A linear actuator that lifts a mower's deck pushes and pulls with up to 1,500 N on a 10 mm cross pin at its rear eye. One end of the pin sits in the hull's 4 mm side plate; this part supports the other end and is welded to that plate. From the plate's inner face, the eye's middle is at 22 mm, the eye is 18 mm wide and 20 mm high, and a moving bar passes at 52 mm. The plate has a window that begins 2 mm ahead of the pin, above and below it; only a tongue round the pin's hole reaches 10 mm ahead. The actuator's gear case begins 12 mm ahead of the pin, and the actuator swings between 1 and 6 degrees above level. The pin must go in by hand after welding. There are two per machine, so 1,200 a year, exposed to damp and grass dust.

A pin held only by the side plate would bend it, so I bridge the eye with a stirrup: a 4 mm S235 strip, laser-cut and folded twice, whose two legs reach the plate. The legs are 40 mm apart inside and give the eye 10 mm above and below.

By its distance from the two supports, the stirrup takes about 1,010 N of the 1,500 N. At the weld that makes 34 N m on two legs 28 mm deep, or 33 MPa. The legs end 2 mm ahead of the pin, where the plate's window begins. Only a rounded eye of 11 mm radius goes further, and it keeps 1 mm from the gear case at every angle. The web stands 0.5 mm off the actuator's eye. The pin hole is 10.3 mm, to allow for weld distortion.

CAD program (OpenSCAD, mm):

```openscad
// A stirrup round the actuator's rear eye. The pin hole is at the origin of its face z = 0, and both legs reach up to the side plate.

$fn = 96;
eps = 0.01;

PLATE = 4;
PLAY = 0.5;  // between the web and the actuator's eye, which swings past it
HALF = 290;
INSIDE = HALF - PLATE;
PIN_HOLE = 10.3;
ACTUATOR_Y = 264;
EYE_WIDTH = 18;
LUG_OUT = ACTUATOR_Y - EYE_WIDTH / 2 - PLAY;
LUG_WIDTH = 28;
LUG_BACK = 26;
LUG_SPAN = 48;
EYE_R = 11;

height = INSIDE - LUG_OUT;
half = LUG_SPAN / 2;

// A rectangle from bottom to top, with its two lower corners rounded.
module trough(half, bottom, top, radius) {
    hull() {
        for (side = [-1, 1])
            translate([side * (half - radius), bottom + radius])
                circle(radius);
        translate([-half, bottom + radius])
            square([2 * half, top - bottom - radius]);
    }
}

// The section of the folded sheet, with an inside radius of one thickness.
module folded(half, height, t) {
    difference() {
        trough(half, -t, height, 2 * t);
        trough(half - t, 0, height + eps, t);
    }
}

module actuator_lug() {
    difference() {
        union() {
            translate([-LUG_BACK, 0, 0])
                rotate([90, 0, 90])
                    linear_extrude(LUG_WIDTH)
                        folded(half, height, PLATE);
            translate([0, 0, -PLATE])
                cylinder(r = EYE_R, h = PLATE);
        }
        translate([0, 0, -PLATE - eps])
            cylinder(d = PIN_HOLE, h = PLATE + 2 * eps);
    }
}

actuator_lug();
```
